The arm of an underwater grabber is a straight tube, 365 mm long, held by clamps of 37 mm bore; the front clamp's middle lies 269.5 mm behind the tube's front end. All stations count from that end. Plugs 34.3 mm in diameter fit inside, with O-rings for a 34.5 mm bore at 172.5 and 177 mm, and again at 350 and 354.5 mm. Between those pairs a motor must stay dry at 100 m; ahead of them the tube floods and must drain. Both sealed plugs go in from the rear, and the rear one is 35.4 mm in diameter over the tube's last 7.3 mm. M3 screws hold the plugs radially: four each at 5.5, 149 and 167 mm, and two, above and below, at 360 mm. A knock of 200 N can come 22.5 mm ahead of the front end. The yearly need is 2,000, for salt water.

Bending sets the material, since the diameters leave only 1.25 mm of wall. At the front clamp the knock gives 200·292 = 58,400 N mm on a section of 1,214 mm³, or 48 MPa, which suits 6061-T6. Pressure adds little: 1·18.5/1.25 = 15 MPa. The tube is turned and anodised.

All screw holes are 3.2 mm and lie outside the dry length, so no screw needs a seal. The rear pair is the awkward one, as the O-rings of both sealed plugs must pass its holes on the way in. The last 7.5 mm are therefore bored to 35.5 mm, and the rings slip past the edges without being cut. A short ramp then leads them into the 34.5 mm bore.

Two more 3.2 mm holes on the underside, at 14 and 141 mm, let water into the front and out again. Alone they wouldn't let it flood fully, since a level tube would trap the air above them. A third 3.2 mm hole, on top at 14 mm, lets that air out. The front edge is chamfered inside.

CAD program (FreeCAD, mm):

```python
"""Claw tube.

z = 0 is its front end, +Z points ahead and +Y up.
CLAW_FRONT, CLAW_REAR, CLAW_SCREWS and CLAW_DRAINS count forward from a point 380 behind that end.
"""

import math

import FreeCAD as App
import Part
from FreeCAD import Vector

CLAW_D = 37
CLAW_BORE = 34.5
CLAW_FRONT = 380
CLAW_REAR = 15
CLAW_SCREWS, CLAW_DRAINS = (CLAW_FRONT - 5.5, 231, 213, CLAW_REAR + 5), (366, 239)  # the front of the tube floods through two holes below, and a third above the first lets the air out
STEP_D, STEP_L = 35.5, 7.5  # the rear end is bored out, so that the O-rings pass its screw holes unharmed
CLAW_TUBE_L = CLAW_FRONT - CLAW_REAR
CLAW_TUBE_OUT = [(CLAW_D, 0), (CLAW_D, -CLAW_TUBE_L)]
CLAW_TUBE_IN = [
    (CLAW_BORE + 2 * 0.5, 0),
    (CLAW_BORE, -0.5),
    (CLAW_BORE, STEP_L + 1.2 - CLAW_TUBE_L),
    (STEP_D, STEP_L - CLAW_TUBE_L),
    (STEP_D, 0.2 - CLAW_TUBE_L),
    (STEP_D + 2 * 0.2, -CLAW_TUBE_L),
]


def section(outside, inside):
    """The half section of a turned piece, on the XZ plane."""
    points = [Vector(d / 2, 0, z) for d, z in outside + inside[::-1]]
    return Part.Face(Part.makePolygon(points + points[:1]))


def radial_hole(angle, z):
    """A cylinder that points out from the z axis, through the wall."""
    way = Vector(math.cos(math.radians(angle)), math.sin(math.radians(angle)), 0)
    return Part.makeCylinder(3.2 / 2, 5, way * (CLAW_D / 2 - 4) + Vector(0, 0, z), way)


def claw_screws(stations, origin):
    """Four at each station, and two at the rear cap."""
    return [(angle, z - origin) for z in stations for angle in ((90, 270) if z == CLAW_SCREWS[-1] else range(0, 360, 90))]


def claw_tube_holes():
    drains = [(270, z - CLAW_FRONT) for z in CLAW_DRAINS]
    vent = (90, CLAW_DRAINS[0] - CLAW_FRONT)
    return claw_screws(CLAW_SCREWS, CLAW_FRONT) + drains + [vent]


tube = section(CLAW_TUBE_OUT, CLAW_TUBE_IN).revolve(Vector(0, 0, 0), Vector(0, 0, 1), 360)
tube = tube.cut([radial_hole(angle, z) for angle, z in claw_tube_holes()])

result = tube
Part.show(result)
```
